The driven rear wheel of a light car needs a hub on the tapered end of its half shaft. The hub also carries the brake disc.

Positions run along the axis from the tyre's middle, outward positive.

- Shaft: 1:10 cone, 30 mm in diameter at -51, ending at 12, then an M16 thread. Its nut can pull 30 kN through a 38 mm washer.
- Key: 8 mm wide, its top 16.5 mm from the axis.
- Wheel: seat at 15, 56 mm bore, four studs with 12.6 mm knurls on a 100 mm circle.
- Disc: 56 mm bore, outer face at -45, four M6 screws on a 70 mm circle.
- Torque from the shaft: 140 Nm either way. Sideways at the tread, 260 mm out: 1,000 N.
- Two a year.

The joint to the shaft comes first. Drawn up with 30 kN, a cone of 13.3 mm mean radius holds 30,000 x 0.0133 x 0.12 / 0.17 = 280 Nm by friction, twice what is asked. The key is only a reserve, and its broached slot clears the key's top by 0.3 mm.

The hub is turned from C45, a steel that takes the pressure of the cone. In steel a plain barrel would be heavy, so between the disc's flange and the wheel's I waist it to 46 mm. That saves 1.1 kg, and the side load still bends the waist by only some 35 MPa. Four 25 mm windows in the wheel flange take off a little more.

The cone ends at the wheel's seat, 3 mm beyond the shaft's, so the washer pulls on the hub and not on the shaft. A 40 mm recess, 9 mm deep, takes the washer and the foot of the nut.

The model, in FreeCAD:

```python
"""Rear hub. Steel, drawn onto the shaft's cone: 30 kN from the nut holds 280 Nm by friction alone, and the key backs it up."""

import math
import FreeCAD as App
import Part
from FreeCAD import Vector


def sin(degrees):
    return math.sin(math.radians(degrees))


def cos(degrees):
    return math.cos(math.radians(degrees))


WHEEL_FACE = 15
WHEEL_PCD = 100
PILOT_D = 56
HUB_IN, HUB_OUT, HUB_D, HUB_FLANGE_D, HUB_FLANGE_T, HUB_MOUTH = -49, 24, 82, 126, 12, 40
KNURL_HOLE = 12.5
DISC_T = 4
DISC_BORE = 56
DISC_PCD = 70
SHAFT_D, SHAFT_TAPER, HUB_KEY = 30, 0.1, (8, 7, 40)  # 1:10 cone; DIN 6885


def rod(d, z0, z1, at=(0, 0)):
    """A cylinder from z0 to z1 at this place."""
    return Part.makeCylinder(d / 2, z1 - z0, Vector(at[0], at[1], z0))


def bore(shape, d, z0, z1, at=((0, 0),)):
    return shape.cut([rod(d, z0, z1, place) for place in at])


def chamfer_end(shape, z, size):
    """A rod with the rim of its end at z chamfered."""
    return shape.makeChamfer(size, [e for e in shape.Edges if abs(e.CenterOfMass.z - z) < 0.001])


def circle_of(count, d, start=0):
    return [(d / 2 * cos(start + 360 * k / count), d / 2 * sin(start + 360 * k / count)) for k in range(count)]


WHEEL_BOLTS, DISC_SCREWS, DISC_THREAD = circle_of(4, WHEEL_PCD, 45), circle_of(4, DISC_PCD), (6, 14)
SPIGOT_D, HUB_PILOT_D = DISC_BORE - 0.2, PILOT_D - 0.1

HUB_KEY_X = 9.5
TAPER_START = HUB_IN - 2
KEYWAY_TO = HUB_KEY_X + HUB_KEY[1] + 0.3
HUB_WAIST, HUB_WINDOWS = (46, HUB_IN + DISC_T + 10, WHEEL_FACE - HUB_FLANGE_T), (25, circle_of(4, 88))


def hub_blank():
    """The hub before its bore is cut: disc spigot, barrel, waist, wheel flange with its stud holes, and pilot."""
    seat = HUB_IN + DISC_T
    waist, z0, back = HUB_WAIST
    spigot = chamfer_end(rod(SPIGOT_D, HUB_IN, seat), HUB_IN, 0.5)
    barrel = rod(HUB_D, seat, z0)
    neck = rod(waist, z0, back)
    flange = bore(rod(HUB_FLANGE_D, back, WHEEL_FACE), KNURL_HOLE, back, WHEEL_FACE, WHEEL_BOLTS)
    pilot = chamfer_end(rod(HUB_PILOT_D, WHEEL_FACE, HUB_OUT), HUB_OUT, 1)
    return spigot.multiFuse([barrel, neck, flange, pilot]).removeSplitter()


def lead_in(d, z):
    return Part.makeCone(d / 2 + 0.5, d / 2, 0.5, Vector(0, 0, z))


def taper_r(z):
    return (SHAFT_D - (z - TAPER_START) * SHAFT_TAPER) / 2


waist, z0, z1 = HUB_WAIST
hub = hub_blank()
hub = hub.cut(Part.makeCone(taper_r(HUB_IN), taper_r(WHEEL_FACE), WHEEL_FACE - HUB_IN, Vector(0, 0, HUB_IN)))
hub = bore(hub, HUB_MOUTH, WHEEL_FACE, HUB_OUT)
hub = hub.cut(lead_in(2 * taper_r(HUB_IN + 0.5), HUB_IN))
hub = hub.cut(Part.makeBox(KEYWAY_TO, HUB_KEY[0], WHEEL_FACE - HUB_IN, Vector(0, -HUB_KEY[0] / 2, HUB_IN)))
hub = bore(hub, DISC_THREAD[0], HUB_IN + DISC_T, z0, DISC_SCREWS)
hub = bore(hub, HUB_WINDOWS[0], z1, WHEEL_FACE, HUB_WINDOWS[1])

result = hub
Part.show(result)
```
